One joint in a circuit breaker's spring mechanism both drives the main shaft and holds it closed, and this pin carries everything on it, 2,000 pins a year. Measured along the pin from the middle of a 16 mm thick crank, two drive links of 5 mm lie at 8.5 to 13.5 mm on either side, a latch roller occupies 13.5 to 25.5 mm on the right, and a second arm on the same shaft fills 26 to 42 mm; all the plates have 10 mm holes, and the roller's needle bush, 10 mm long, runs directly on the pin. The links push with up to about 3.6 kN together while closing, and the latch then bears on the roller with about 2.2 kN for as long as the breaker stays closed, after which the roller must turn freely at once.

The needles use the pin as their inner race, so its surface decides whether the roller turns freely after months under load. I take case-hardening steel, head the blank cold, groove it, harden it and grind the journal to 9.96 mm.

The journal is 56 mm long, enough to run on through the second arm, so the roller is held on both sides. Between the faces of crank and arm, 18 mm apart, the latch's 2.2 kN bends it with 2,200 × 11.5 × 6.5 / 18 = 9.1 N m, or 94 MPa. Held by the crank alone it would see 2,200 × 11.5 = 25 N m, or 260 MPa, and the roller would tilt on its needles. The links' push acts 3 mm off the crank's faces, and bends the pin with 1,800 × 3 = 5.4 N m, or 56 MPa; its shear is 1.8 kN / 78 mm² = 23 MPa a side.

A head 14 mm across and 3 mm thick stops the pin at the left link. At the other end a groove 8 mm in diameter takes a clip, with 0.5 mm of end play beyond the arm.

CAD program (FreeCAD, mm):

```python
"""Roller pin. z runs to the right from the underside of the head, which lies 13.5 mm left of the crank's middle."""

import FreeCAD as App
import Part
from FreeCAD import Vector

LINK_PIN_D = 10
ROLLER_GRIP = 56
PIN_PLAY = 0.04


def turned_piece(points):
    """An outline in (radius, z), revolved."""
    corners = [Vector(r, 0, z) for r, z in points]
    face = Part.Face(Part.makePolygon(corners + corners[:1]))
    return face.revolve(Vector(0, 0, 0), Vector(0, 0, 1), 360)


def stepped(start, *steps, edge=0.5):
    """Outline of a shaft from z = start through steps (diameter, to z), chamfered at both ends."""
    points, z = [], start
    for d, end in steps:
        points += [(d / 2, z), (d / 2, end)]
        z = end
    first, last = points[0][0], points[-1][0]
    points = [(first - edge, start), (first, start + edge), *points[1:-1], (last, z - edge), (last - edge, z)]
    return [(0, start), *points, (0, z)]


def pin_steps(grip, d=LINK_PIN_D):
    """Head, journal, clip groove and tip."""
    return -3, (d + 4, 0), (d - PIN_PLAY, grip), (8, grip + 1.05), (d - PIN_PLAY, grip + 3.5)


def headed_pin(grip):
    return turned_piece(stepped(*pin_steps(grip)))


result = headed_pin(ROLLER_GRIP)
Part.show(result)
```
